- Clamps a keyed pinion against the shoulder of a servo motor's shaft.
- The pinion has a 42 mm counterbore, 45 mm deep. In its floor is the shaft's bore, 32 mm, with a keyway that reaches 19.3 mm from the axis.
- The shaft's end lies 2 mm below that floor, so the clamp must bridge the hole.
- One M12 x 35 screw, grade 12.9, head 18 mm across and 12 high, goes into the shaft's end and is tightened to about 65 kN. At least 20 mm of its thread must engage.
- The gears start, stop and reverse all day, in grease.
- 4,000 a year.

This washer is a small bridge. The screw's head presses near the middle, and only a narrow ring of the pinion's floor holds the rim.

The outside is 40 mm, so it drops into the counterbore with 1 mm all round and still covers the keyway's end. The bore is 13 mm for the M12.

Thickness decides. Between the head's mean radius of 7.75 mm and the rim's of 18, half the disc bends with 65,000 / π × 10.25 = 212,000 N mm. At 10 mm the section is 27 × 10² / 6 = 450 mm³, and the stress 470 MPa. At 5 mm it would be four times that, and the washer would dish and lose the preload. Mild steel would yield even at 10 mm, so I turn it from 42CrMo4 bar that is bought tempered.

The screw keeps 35 − 10 − 2 = 23 mm in the shaft. Both ends of bore and rim have 0.5 mm chamfers.

CAD program (CadQuery, mm):

```python
"""End washer."""

import cadquery as cq

END_WASHER_T = 10

result = (
    cq.Workplane("XY")
    .circle(40 / 2)
    .circle(13 / 2)
    .extrude(END_WASHER_T)
    .faces("|Z")
    .edges()
    .chamfer(0.5)
)
```
